Each carbon brush of a small motor needs a piece that backs its spring and joins its pigtail to the supply wire. Two go into every motor, so 100,000 a year.

Measure up from the underside of the moulded brush holder. A slot 5.0 mm wide and 1.2 thick runs right through it, from 0 to 9.8, across the end of the brush's tunnel. The tunnel's middle is at 5.15. There a coil spring, 4 mm across, pushes on your flat side with about 1.2 N.

Above 9.8 the space is open. Magnets begin at 18, so stop at 16. The pigtail is 0.8 mm thick and the wire 1.5 over its insulation; they are soldered on up there, and carry up to 5 A. A 0.8 mm lead of the suppression capacitor is soldered on with them. Below the holder there is 7 mm of room. It must not work loose under vibration.

Brass solders easily and stays ductile enough to spread, so this is a flat blank of 1 mm C260, pierced and cut in one stroke of a compound die.

The stem is 4.8 mm wide, which slips into the slot with 0.2 mm to spare and fully covers the 4 mm spring. Above the holder it widens to a 7 mm head, whose shoulders rest on the tunnel's roof and stop it at the right depth. Below, its tail is spread to 6.4 mm once it is in place. Shoulders and tail then grip the holder between them, with no screw or glue.

The head ends at 15 mm, 3 short of the magnets. Its 2.4 mm eye takes pigtail, wire and capacitor lead together, so the current passes between pigtail and wire in the solder and need not cross the spring. The eye lies above the roof, where an iron can reach it.

The model, in CadQuery:

```python
"""Brush terminal. Backs the spring; pigtail and lead are soldered into its eye, in the open above the tunnel."""

import cadquery as cq

HOLDER_THICK = 2
BRUSH = (7, 5, 6)
BRUSH_PLAY = 0.15
TUNNEL_WALL = 1.5
TERMINAL = (1, 4.8, 15)
TERMINAL_EYE = 2.4
TERMINAL_HEAD = 7
TERMINAL_TAIL = 2
TERMINAL_STAKED = 6.4


def both_sides(half):
    return half + [(-x, y) for x, y in half[::-1]]


TUNNEL_ROOF = HOLDER_THICK + BRUSH[2] + 2 * BRUSH_PLAY + TUNNEL_WALL


def terminal_corners():
    """A head that rests on the tunnel's roof, and a tail that is spread under the holder."""
    _, wide, long = TERMINAL
    head, spread = TERMINAL_HEAD / 2, TERMINAL_STAKED / 2
    tail = [(spread, -TERMINAL_TAIL * wide / TERMINAL_STAKED), (spread, 0), (wide / 2, 0)]
    return both_sides([*tail, (wide / 2, TUNNEL_ROOF), (head, TUNNEL_ROOF), (head, long)])


thick, _, long = TERMINAL
terminal = (
    cq.Workplane("XY")
    .polyline(terminal_corners())
    .close()
    .moveTo(0, long - TERMINAL_HEAD / 2)
    .circle(TERMINAL_EYE / 2)
    .extrude(thick)
    .edges("|Z and <Y")
    .fillet(0.5)
    .edges("|Z and >Y")
    .fillet(1)
)

result = terminal
```
